- Throws off water that drips along a pump shaft, before it gets to the motor's bearing.
- The shaft is 24 mm across and turns at 2,860 rpm. Datum: the shoulder where it grows to 35 mm; the piece rests against it on the pump side.
- On the motor side, 1.5 mm behind the datum, stands a fixed nose 62 mm across with a lip seal in it. The piece should cover that nose.
- On the pump side a fixed wall lies 5 mm in front of the datum.
- It must turn with the shaft without any other fastener, and be pushed on by hand over the 24 mm end.
- Water up to 70 °C, some grease. 5,000 a year.

A flat rubber ring does all of this. NBR stands the water and the grease, and a steel-rule die cuts the ring from sheet, so there is no mould to pay for.

The bore is 22 mm on a 24 mm shaft. That 9% stretch grips and seals, and still goes on by hand. The outside is 62 mm, the same as the nose behind it, so a drip that creeps out along the face leaves at the rim, at 9 m/s, clear of the lip seal.

In 3 mm sheet the ring stands flat against the shoulder and leaves 2 mm to the wall in front and 1.5 mm to the nose.

The model, in CadQuery:

```python
"""Slinger."""

import cadquery as cq

SLINGER_T = 3
SLINGER_D = 62
SLINGER_BORE = 22

result = (
    cq.Workplane("XY")
    .circle(SLINGER_D / 2)
    .circle(SLINGER_BORE / 2)
    .extrude(SLINGER_T)
)
```
